At one end of a laser cutter's gantry, the head's drive belt turns back round an idler. Please design the idler's support; 40 a year.

The datum is the idler's upright axis, at the level of the gantry beams' top faces. Two parallel beams run in the belt's direction. Their slots for M5 nuts lie 27 mm to one side of the axis and 18 mm to the other. Between the beams is an open gap, from 17 mm on the first side to 8 mm on the second.

The idler has a 5 mm bore, is 9 mm tall over its hub and has 18 mm flanges. The belt's middle must run 27 mm above the beams. Each belt strand is set to 50 N, so the idler is pulled along the beams with 100 N. Tension is adjusted at the other end.

With the belt 27 mm up and the idler's hub 9 mm tall, the hub's seat has to be at 22.5 mm. A cone rises to that height from a base 10 mm thick that spans both beams. Above the base it tapers from 18.4 to 14 mm in diameter, which leaves it widest where the bending is greatest.

At the top of the base, 100 N acts on a 17 mm lever. On an 18.4 mm section with a 5.3 mm bore, that gives about 3 MPa. This is low enough for PETG printed on its base, although the bending pulls across the layers. The idler's M5 bolt runs right through and presses those layers together. Its lock nut hangs in the gap between the beams.

Two M5 screws hold the base to the slots, with their heads sunk to leave 5 mm clamped. The base is 24 mm long in the direction of pull. At 40 a year, printing avoids both a mould and a machined block.

The part in build123d (millimetres):

```python
"""Idler bridge."""

from build123d import *

CELL = 20
HALF = CELL / 2
CLEAR = {2.5: 2.9, 3: 3.4, 4: 4.5, 5: 5.5}
SEAT = 5  # what an M5 x 10 clamps onto a slot nut
NARROW_BELT = 6
BEAM_U, REAR_BEAM_U, BEAM_Z = 80, 15, 268
BEAM_TOP = BEAM_Z + HALF
REAR_SLOT_U = REAR_BEAM_U + HALF
X_BELT_U = 52
X_BELT_Z = 305
X_IDLER_SEAT = X_BELT_Z - (NARROW_BELT + 3) / 2 - BEAM_TOP
X = Vector(1, 0, 0)
Z = Vector(0, 0, 1)
ON_BASE = (Align.CENTER, Align.CENTER, Align.MIN)
CUT = Mode.SUBTRACT


def at(origin, z=Z, x=None):
    """The place at origin whose z axis, and x axis if given, point those ways."""
    return Location(Plane(Vector(origin), x_dir=x if x is not None else (X if abs(Vector(z).X) < 0.5 else Z), z_dir=z))


def block(xs, ys, zs, mode=Mode.ADD):
    with Locations((min(xs), min(ys), min(zs))):
        Box(abs(xs[1] - xs[0]), abs(ys[1] - ys[0]), abs(zs[1] - zs[0]), align=Align.MIN, mode=mode)


def boss(origin, along, d, length, mode=Mode.ADD):
    with Locations(at(origin, along)):
        Cylinder(d / 2, length, align=ON_BASE, mode=mode)


def bore(origin, along, d, length, up=None):
    boss(origin, along, d, length, CUT)
    if up is not None:
        with Locations(at(origin, along, up) * Rot(Z=-45)):
            Box(d / 2, d / 2, length, align=Align.MIN, mode=CUT)  # a large hole that is printed lying is a teardrop


def screw_seat(origin, along, length, d=5, up=None):
    """A counterbored hole, measured from the face that is clamped."""
    bore(origin, along, CLEAR[d], length)
    bore(Vector(origin) + along * SEAT, along, 2 * d + 0.5, length, up)


feet = (REAR_SLOT_U - X_BELT_U, BEAM_U - HALF - X_BELT_U)
with BuildPart() as bridge:
    block((feet[0] - 8, feet[1] + 8), (-12, 12), (0, 10))
    fillet(bridge.edges().filter_by(Axis.Z), 3)
    Cone(11, 7, X_IDLER_SEAT, align=ON_BASE)
    bore((0, 0, 0), Z, 5.3, X_IDLER_SEAT)
    for x in feet:
        screw_seat((x, 0, 0), Z, 10)

result = bridge.part
```
